At each end of a patrol robot's rear axle, a wheel bearing has to be held in the end of a welded axle tube. Please design the piece that does it; we need 120 a year.

Datum: the centre of the tube's end face, z outward. The tube is 40 mm square with 3 mm walls and 4 mm outer corner radii. The bearing is 47 mm outside, 20 mm bore and 14 mm wide, with its inner face at z = 8. A 25 mm shaft turns inside the tube up to the bearing. The wheel's hub, 42 mm across, turns from z = 29 outward.

The bearing carries 1.1 kN radially and 0.9 kN sideways, either way. It must line up with a 40 mm pilot at the tube's other end, 184 mm away, although welding pulls the tube. Spray and dust.

Alignment after welding decides this part. It is turned from S235, which welds well to the tube. A 33.8 mm spigot, 4 mm long, centres it in the tube's 34 mm inside. The 47 mm seat is then bored to size from the far pilot once the housing is welded.

The body is 56 mm across. That covers the tube's rounded corners, which reach 53 mm, and leaves a 4.5 mm wall round the seat.

Inward thrust meets a shoulder at z = 8 with a 41 mm bore, which touches only the outer ring. Outward thrust meets a circlip in a groove 49.5 mm across and 1.85 mm wide, starting at z = 22, right behind the bearing. Beyond the groove, 3 mm of metal backs the ring. The cup ends at z = 27, 2 mm short of the turning hub. A 27 mm bore clears the shaft. The cup has no seal of its own and its mouth is open to spray and dust, so the bearing must be a 6204-2RS, sealed on both sides.

The model, in CadQuery:

```python
"""Bearing cup. Its spigot centres it in the axle tube; the seat is bored from the pilot at the tube's other end once the housing is welded."""

import cadquery as cq

BEARINGS = {6002: (15, 20.4, 32, 9), 6004: (20, 27, 42, 12), 6005: (25, 32, 47, 12), 6204: (20, 28.6, 47, 14)}  # bore, inner ring, outside, width
BEAM = 40
BEAM_WALL = 3
TUBE_SPIGOT_D, TUBE_SPIGOT_L = BEAM - 2 * BEAM_WALL - 0.2, 4
CUP_X = 236
CUP_D = 56
CUP_END = 263
WHEEL_BEARING_X = 244
CLIP_GROOVE_D = 49.5
CLIP_GROOVE_W = 1.85
SHAFT_D = 25

_, _, seat, wide = BEARINGS[6204]
groove, length = WHEEL_BEARING_X + wide - CUP_X, CUP_END - CUP_X
shoulder = WHEEL_BEARING_X - CUP_X

cup = (
    cq.Workplane("XY")
    .circle(CUP_D / 2)
    .extrude(length)
    .faces("<Z")
    .workplane()
    .circle(TUBE_SPIGOT_D / 2)
    .extrude(TUBE_SPIGOT_L)
    .faces(">Z")
    .workplane()
    .hole(SHAFT_D + 2)
    .faces(">Z")
    .workplane()
    .hole(seat - 6, length - 5)
    .faces(">Z")
    .workplane()
    .hole(seat, length - shoulder)
)

# outer edges get a lead-in chamfer: (diameter, z)
lead_ins = [
    (TUBE_SPIGOT_D, -TUBE_SPIGOT_L),
    (CUP_D, 0),
    (CUP_D, length),
    (seat, length),
    (seat - 6, shoulder),
    (SHAFT_D + 2, 5),
    (SHAFT_D + 2, -TUBE_SPIGOT_L),
]
cup = (
    cup.edges("%CIRCLE")
    .filter(lambda e: any(abs(e.radius() - d / 2) < 0.01 and abs(e.Center().z - z) < 0.01 for d, z in lead_ins))
    .chamfer(0.5)
)

clip_groove = cq.Workplane("XY", origin=(0, 0, groove)).circle(CLIP_GROOVE_D / 2).extrude(CLIP_GROOVE_W)

result = cup.cut(clip_groove)
```
